Behind a motor's commutator, two live terminals must be carried on the steel end cap and kept insulated from it. Take the cap's inner face as zero, rearward positive.

- Cap: 1 mm thick. Two slots 3.4 x 6.4 mm, centred 13.9 mm either side of the axis; four 2.7 mm holes on a 25.4 x 12.4 mm grid; four 3.5 mm air holes on 15 x 13 mm, to stay open.
- Terminals: 0.5 mm brass in the slots' centre planes. Each has a 7.8 x 5 mm pad centred at -5.3 mm, a 2.8 mm tab to +8.7 mm, and a 4.4 mm wide part from -1.65 to 0.35 mm with a 1.4 mm hole. Sprung brush arms are riveted to the pads later.
- Push on each tab: 53 N inward.
- Housing bore 33.4 mm. A fan turns in front of -9.2 mm. A 7 mm washer turns at the centre.
- UL 94 V-0, about 115 °C. 500,000 a year.

Insulation, V-0 and two embedded terminals call for a moulding in flame-retardant PA6-GF30, shot round the brass. Plastic fills the 1.4 mm holes and locks the terminals.

A 1.6 mm disc lies against the cap. Posts of 3 x 6 mm pass through the slots and stand 1.5 mm above zero, leaving 7.2 mm of tab for a receptacle. They keep at least 0.8 mm of plastic between brass and slot.

An inward push would pull the disc off the cap, so a stud stands on each side of each terminal. With 26.5 N on a 2.4 mm stud the stress is 6 MPa. The studs are hot-formed into 4.2 mm heads outside the cap.

A 0.9 mm skirt, 7.5 mm deep, keeps a spread brush arm off the steel wall and ends 1.7 mm from the fan. It is open for 9.4 mm behind each pad so that the rivets can be reached. The 12 mm centre hole clears the washer.

CAD program (CadQuery, mm):

```python
"""Brush holder."""

from math import radians, tan
import cadquery as cq

CAN_D = 35.8
CAP_Z = 47.8  # the end cap's inner face; sizes that end in _Z count from the motor's front mounting face
LEAD_IN = 0.3
DRAFT = 1
CAP_T = 1
AIR_HOLE_D = 3.5
AIR_HOLE_GRID = (15, 13)  # two pins of 1 through these holes pass behind the free brush arms and spread them for fitting
STUD_D = 2.4
STUD_GRID = (25.4, 12.4)  # a stud on each side of each terminal takes a plug's push into the cap
STUD_HEAD_D, STUD_HEAD_H = 4.2, 0.8
TERMINAL_X = 13.9
TERMINAL_TIP_Z = 56.5
TAB_W, TAB_T = 2.8, 0.5  # DIN 46244 tab 2.8 x 0.5
TAB_HOLE_D = 1.2
TAB_HOLE_BACK = 1.8
TAB_CORNER = 0.8
TAB_BEVEL, TAB_BEVEL_L = 0.1, 0.6  # coined lead-in on both faces
ANCHOR_W, ANCHOR_L, ANCHOR_HOLE_D = 4.4, 2, 1.4  # moulded into the post, bears a plug's push
PAD_W = 7.8
BRUSH_Z = 42.5
ARM_W = 5
RIVET_HOLE_D = 1.6
RIVET_SPACING = 3.2
HOLDER_D = 33
HOLDER_FLATS = 32.2  # room for the gate's scar
HOLDER_T = 1.6
HOLDER_BORE = 12
SKIRT_H, SKIRT_T = 7.5, 0.9
SKIRT_GAP = 9.4
POST_T, POST_W = 3, 6
POST_H = 1.5  # leaves 7.2 of tab for a receptacle
POST_CORNER = 0.8
ANCHOR_AT = (ARM_W / 2 + CAP_Z + POST_H - BRUSH_Z) / 2


def lean(height, draft=DRAFT):
    """What a drafted wall gives way over its height."""
    return height * tan(radians(draft))


def moulded_holder(stud_l, terminal):
    """The brush holder with plain studs; z = 0 lies against the end cap."""
    rim = HOLDER_D / 2
    section = [(HOLDER_BORE / 2, 0), (rim, 0), (rim - lean(SKIRT_H), -SKIRT_H), (rim - SKIRT_T, -SKIRT_H),
               (rim - SKIRT_T - lean(SKIRT_H), -HOLDER_T), (HOLDER_BORE / 2, -HOLDER_T)]
    post_foot = BRUSH_Z + ARM_W / 2 - CAP_Z
    gap = (  # the skirt is open behind each terminal
        cq.Workplane("XY", origin=(0, 0, -SKIRT_H))
        .rect(CAN_D, SKIRT_GAP)
        .extrude(SKIRT_H - HOLDER_T, taper=DRAFT)
    )
    posts = (
        cq.Workplane("XY", origin=(0, 0, post_foot))
        .pushPoints([(TERMINAL_X, 0), (-TERMINAL_X, 0)])
        .rect(POST_T, POST_W)
        .extrude(POST_H - post_foot)
        .edges("|Z")
        .fillet(POST_CORNER)
    )
    in_holder = terminal.translate((TERMINAL_X, 0, BRUSH_Z - CAP_Z))
    return (
        cq.Workplane("XZ")
        .polyline(section)
        .close()
        .revolve(360, (0, 0, 0), (0, 1, 0))
        .edges(cq.selectors.RadiusNthSelector(1))  # inner root of the skirt
        .fillet(LEAD_IN)
        .cut(gap)
        .intersect(cq.Workplane("XY").box(HOLDER_FLATS, CAN_D, CAN_D))
        .union(posts)
        .cut(in_holder)
        .cut(in_holder.rotate((0, 0, 0), (0, 0, 1), 180))
        .copyWorkplane(cq.Workplane("XY"))
        .rarray(*AIR_HOLE_GRID, 2, 2)
        .hole(AIR_HOLE_D)
        .rarray(*STUD_GRID, 2, 2)
        .circle(STUD_D / 2)
        .extrude(stud_l)
    )


def tab_bevel():
    """The wedge (x, z) that is coined off one face of the tab's tip."""
    face, tip = TAB_T / 2, TERMINAL_TIP_Z - BRUSH_Z
    return (
        cq.Workplane("XZ")
        .polyline([(face, tip - TAB_BEVEL_L), (face, tip), (face - TAB_BEVEL, tip)])
        .close()
        .extrude(TAB_W, both=True)
    )


def make_terminal():
    """Pad, anchor and tab, from the middle of the rivet pad."""
    high, tip = ANCHOR_AT + ANCHOR_L / 2, TERMINAL_TIP_Z - BRUSH_Z
    pad = cq.Workplane("XY").box(TAB_T, PAD_W, ARM_W).edges("|X").fillet(TAB_T)
    tab = (
        cq.Workplane("XY")
        .box(TAB_T, TAB_W, tip, centered=(True, True, False))
        .edges("|X and >Z")
        .fillet(TAB_CORNER)
    )
    anchor = cq.Workplane("XY").box(TAB_T, ANCHOR_W, ANCHOR_L).translate((0, 0, ANCHOR_AT))
    bevel = tab_bevel()
    return (
        pad.union(tab)
        .union(anchor)
        .edges("|X")  # corners of the anchor and the tab's root
        .filter(lambda e: abs(e.Center().y) < ANCHOR_W / 2 + 0.1 and ARM_W / 2 - 0.1 < e.Center().z < high + 0.1)
        .fillet(TAB_T / 2)
        .copyWorkplane(cq.Workplane("YZ"))
        .pushPoints([(RIVET_SPACING / 2, 0), (-RIVET_SPACING / 2, 0)])
        .circle(RIVET_HOLE_D / 2)
        .extrude(TAB_T, both=True, combine="cut")
        .pushPoints([(0, ANCHOR_AT)])
        .circle(ANCHOR_HOLE_D / 2)
        .extrude(TAB_T, both=True, combine="cut")
        .pushPoints([(0, tip - TAB_HOLE_BACK)])  # solder hole
        .circle(TAB_HOLE_D / 2)
        .extrude(TAB_T, both=True, combine="cut")
        .cut(bevel)
        .cut(bevel.mirror("YZ"))
    )


heads = (  # hot-staked over the end cap
    cq.Workplane("XY", origin=(0, 0, CAP_T))
    .rarray(*STUD_GRID, 2, 2)
    .circle(STUD_HEAD_D / 2)
    .extrude(STUD_HEAD_H)
)

result = moulded_holder(CAP_T, make_terminal()).union(heads)
```
